Please draw the surround that closes the gap between a drive wheel and the truck's plastic shell. Datum: the wheel's axle, 110 above the ground; sideways sizes run from the truck's centre plane.

The wheel is 220 across, and its outermost face lies at 413. It moves 8.7 up and down with the suspension, and must come off sideways with the surround in place. The shell is cut out to a radius of 135.9, then straight down. Nothing may stand beyond 416.

The floor plate's top is 30 above the ground, with M5 threads at 358, 122 before and behind the axle. Two hexagon posts, 10 across flats, stand at 332, 55 before and behind, and end 241 above the ground; they may steady the top. On one side of the truck an electric case stands on the floor plate, from 74 to 216 before the axle, with its outer face at 350.

Knocks from passing feet; dry hall; flame-retardant. 400 a year.

A hollow hood with a raised ring, feet and ears would take several sheet pieces. Moulded in ABS V0 it is one, with 3 mm walls and 1° of draft; the feet and ears have 0.55°.

The outside has a radius of 135 at its back edge, which leaves 0.9 to the shell's cut-out; the draft widens that to 1.6 at 409. The ring's opening has a radius of 121. That is 11 more than the wheel, so 2.3 remain at the end of its travel, and the wheel still comes out sideways. The ring's face stands at 414, just outside the wheel and inside the limit, with a bevelled edge to shed knocks.

Two feet, 3.4 to 4 thick, stand on the floor plate and take the M5 screws; radii of 1.2 ease their roots. The feet end at 351, which leaves 1 to the electric case; if they were 1 longer, one front foot would touch it, with nothing left for tolerances. They still reach 7 beyond the holes' centres, enough for an M5 washer. Two ears reach inward from the crown, 3 thick at their roots and 2.1 at their tips. The posts are put down through their 13 mm holes, so the top is held without more screws.

A slide forms the soles of the feet. The upright holes lie across the mould's pull, so they are drilled in a jig.

The part in FreeCAD (millimetres):

```python
"""Arch trim. The origin lies on the ground, in the truck's centre plane and straight below the axle's line; x points outward along the axle, z up."""

import FreeCAD as App
import Part
from FreeCAD import Vector
from math import radians, sin, sqrt, tan

ARCH_IN = 121
ARCH_OUT = 135
ARCH_FACE = 414
ARCH_CHEEK = 409
ARCH_BACK = 368
ARCH_WALL = 3
ARCH_TAB = 3.5
ARCH_DRAFT, ARCH_BEVEL = 1, (1.2, 5)  # the bevel's foot and crest lie that far inside the trim's outline
ARCH_HOLES, ARCH_ROOT_R, EAR_W, EAR_HOLE_D = [(358, -122), (358, 122)], 1.2, 26, 13
CLEARANCE = 25
BASE_T = 5
FLOOR = CLEARANCE + BASE_T
TOP_POSTS = [(332, -55), (332, 55)]
WHEEL_D = 220
AXLE_Z = WHEEL_D / 2
CLEAR = {3: 3.4, 4: 4.5, 5: 5.5, 6: 6.6, 8: 9, 10: 11}  # ISO 273, medium
FAR = 1200
AXLE = App.Placement(Vector(0, 0, AXLE_Z), App.Rotation(Vector(0, 1, 0), 90)).toMatrix()  # lays z along the axle


def drill(shape, d, z0, z1, at):
    return shape.cut([Part.makeCylinder(d / 2, z1 - z0, Vector(x, y, z0)) for x, y in at])


def rounded_face(*points):
    """A face in the XY plane. A corner with a third number takes that as its radius."""
    corners = [Vector(p[0], p[1], 0) for p in points]
    bends = []
    for i, p in enumerate(points):
        corner = corners[i]
        if len(p) == 3:
            radius = p[2]
            back = (corners[i - 1] - corner).normalize()
            ahead = (corners[(i + 1) % len(corners)] - corner).normalize()
            half_angle = back.getAngle(ahead) / 2
            reach = radius / tan(half_angle)
            middle = corner + (back + ahead).normalize() * (radius / sin(half_angle) - radius)
            bends.append([corner + back * reach, middle, corner + ahead * reach])
        else:
            bends.append([corner])
    edges = []
    for i, bend in enumerate(bends):
        edges.append(Part.LineSegment(bends[i - 1][-1], bend[0]).toShape())
        if len(bend) == 3:
            edges.append(Part.Arc(*bend).toShape())
    return Part.Face(Part.Wire(edges))


def arch_outline(x, radius):
    """Round over the axle and straight below it, in y and z."""
    a, b = Vector(x, -radius, 0), Vector(x, radius, 0)
    c, d = Vector(x, radius, AXLE_Z), Vector(x, -radius, AXLE_Z)
    return Part.Wire([
        Part.LineSegment(a, b).toShape(),
        Part.LineSegment(b, c).toShape(),
        Part.Arc(c, Vector(x, 0, AXLE_Z + radius), d).toShape(),
        Part.LineSegment(d, a).toShape(),
    ])


def arch_body():
    """The trim's outer shape."""
    inset = (ARCH_CHEEK - ARCH_BACK) * tan(radians(ARCH_DRAFT))
    body = Part.makeLoft([arch_outline(ARCH_BACK, ARCH_OUT), arch_outline(ARCH_CHEEK, ARCH_OUT - inset)], True, True)
    bevel = Part.makeCone(ARCH_OUT - ARCH_BEVEL[0], ARCH_OUT - ARCH_BEVEL[1], ARCH_FACE - ARCH_CHEEK, Vector(0, 0, ARCH_CHEEK))
    return body.fuse(bevel.transformed(AXLE))


def arch_room():
    """The hollow behind the ring and between the legs, with round corners"""
    inside = ARCH_WALL / 2
    cheek, face, knee = ARCH_CHEEK - ARCH_WALL, ARCH_FACE - ARCH_WALL, ARCH_CHEEK - ARCH_WALL / 2
    half = lambda x: ARCH_OUT - ARCH_WALL - (x - ARCH_BACK) * tan(radians(ARCH_DRAFT))
    crest = ARCH_OUT - ARCH_BEVEL[1] - ARCH_WALL / 2
    section = rounded_face((0, ARCH_BACK), (half(ARCH_BACK), ARCH_BACK), (half(knee), knee, inside), (crest, face, inside), (0, face))
    drum = section.rotated(Vector(0, 0, 0), Vector(1, 0, 0), 90).revolve(Vector(0, 0, 0), Vector(0, 0, 1), 360)
    legs = rounded_face(
        (ARCH_BACK, -half(ARCH_BACK)),
        (cheek, -half(cheek), inside),
        (cheek, half(cheek), inside),
        (ARCH_BACK, half(ARCH_BACK)),
    ).extrude(Vector(0, 0, AXLE_Z))
    return legs.fuse(drum.transformed(AXLE)).removeSplitter()


def ear_outline(x, y, inset):
    """A piece of the hood's rim, drawn in by the inset on all sides."""
    left, right = y - EAR_W / 2 + inset, y + EAR_W / 2 - inset
    inner, outer = ARCH_OUT - ARCH_WALL + inset, ARCH_OUT - inset
    on_arc = lambda r, at: Vector(x, at, AXLE_Z + sqrt(r**2 - at**2))
    return Part.Wire([
        Part.Arc(on_arc(inner, left), on_arc(inner, y), on_arc(inner, right)).toShape(),
        Part.LineSegment(on_arc(inner, right), on_arc(outer, right)).toShape(),
        Part.Arc(on_arc(outer, right), on_arc(outer, y), on_arc(outer, left)).toShape(),
        Part.LineSegment(on_arc(outer, left), on_arc(inner, left)).toShape(),
    ])


def foot_outline(x, y, width, height):
    w, h = width / 2, height / 2
    corners = [(-w, -h), (w, -h), (w, h), (-w, h), (-w, -h)]
    return Part.makePolygon([Vector(x, y + dy, FLOOR + dz) for dy, dz in corners])


def moulded_arch_trim():
    """A raised ring round the wheel, with a hood over it. Two feet stand on the base plate, and two ears reach in to the shell's posts."""
    root, draft = ARCH_CHEEK - ARCH_WALL + 1, 0.55
    slope = tan(radians(draft))
    trim = arch_body().cut(arch_room())
    for x, y in TOP_POSTS:
        length = ARCH_BACK - x + EAR_W / 2
        ear = Part.makeLoft([ear_outline(ARCH_BACK, y, 0), ear_outline(ARCH_BACK - length, y, length * slope)], True, True)
        trim = trim.fuse(ear)
    for x, y in ARCH_HOLES:
        length = root - x + 7  # ends 1 short of the electric case
        width, height = 24, 2 * (ARCH_TAB + (root - x) * slope)
        shrink = 2 * length * slope
        foot = Part.makeLoft([foot_outline(root, y, width, height), foot_outline(root - length, y, width - shrink, height - shrink)], True, True)
        trim = trim.fuse(foot)
    trim = trim.cut(Part.makeCylinder(ARCH_IN, FAR - ARCH_CHEEK, Vector(0, 0, ARCH_CHEEK)).transformed(AXLE))
    trim = trim.cut(Part.makeBox(FAR, FAR, FAR, Vector(0, -FAR / 2, FLOOR - FAR))).removeSplitter()
    for x, y in ARCH_HOLES:
        spot = Part.Vertex(x, y, FLOOR + ARCH_TAB)
        instep = min(trim.Faces, key=lambda f: f.distToShape(spot)[0])
        edges = [e for e in instep.Edges if e.BoundBox.XMin > ARCH_BACK - 1 and e.CenterOfMass.x > ARCH_BACK + 1]
        trim = trim.makeFillet(ARCH_ROOT_R, edges)
    return trim


trim = moulded_arch_trim()
trim = drill(trim, CLEAR[5], 0, AXLE_Z, ARCH_HOLES)
trim = drill(trim, EAR_HOLE_D, 0, FAR, TOP_POSTS)

result = trim
Part.show(result)
```
